Two chain sheaves hang under the head plate of a stacker's lifting mast, one on each side of the piston rod. Design the piece that holds one sheave; it must fit both sides.

From the sheave's axis, the head plate's underside is 65 mm up. The sheave runs on a stub of 24.9 mm root diameter, which is fixed in this piece and points away from the rod. The middle of the sheave lies 23 mm outside the piece's outer face, and that face stands 55 mm from the rod's axis. The rod is 40 mm thick and slides up and down with the head.

The chain loads the sheave with 11.2 kN straight down at full payload. The joint to the head plate is permanent. 200 a year.

The sheave overhangs, so the piece bends more than it stretches. In a 20 mm plate the load acts 33 mm from mid-thickness: 11.2 kN x 33 mm = 370 N m. At 70 mm wide the plate has 4,670 mm³, so it sees 79 MPa in bending and 8 in tension at the head.

It is laser-cut from S355 and welded to the head along its full 70 mm width. With its outer face at 55 mm it leaves 15 mm to the rod.

The 25 mm hole is reamed so that the stub stands square before it is welded in. Below the axis the plate ends after 35 mm in R30 corners, which leaves 22.5 mm of steel under the hole. A flat, symmetric plate serves both sides.

The model, in build123d:

```python
"""Sheave hanger."""

from build123d import *

INNER_TOP = 1460
SHEAVE_Z = 1395
SPINE_T = 20


def outline(corners):
    """A sketch through corners (u, v) or (u, v, radius)."""
    with BuildSketch(mode=Mode.PRIVATE) as sketch:
        points = [c[:2] for c in corners]
        clockwise = sum(a[0] * b[1] - a[1] * b[0] for a, b in zip(points, points[1:] + points[:1])) < 0
        Polygon(*(points[::-1] if clockwise else points), align=None)
        for u, v, r in (c for c in corners if len(c) == 3 and c[2]):
            fillet(sketch.vertices().sort_by_distance((u, v, 0))[0], r)
    return sketch.sketch


def both_sides(right):
    """The corners of a symmetric outline from those of its right half."""
    return [*right, *[(-c[0], *c[1:]) for c in right[::-1] if c[0]]]


def barrel(d, z0, z1, spots=((0, 0),), plane=Plane.XY, mode=Mode.ADD):
    with Locations(*[plane.location * Pos(u, v, (z0 + z1) / 2) for u, v in spots]):
        Cylinder(d / 2, abs(z1 - z0), mode=mode)


def holes(d, spots=((0, 0),), z0=-60, z1=60, plane=Plane.XY):
    barrel(d, z0, z1, spots, plane, Mode.SUBTRACT)


with BuildPart() as plate:
    extrude(outline(both_sides([(35, -35, 30), (35, INNER_TOP - SHEAVE_Z)])), SPINE_T)
    holes(25)

result = plate.part
```
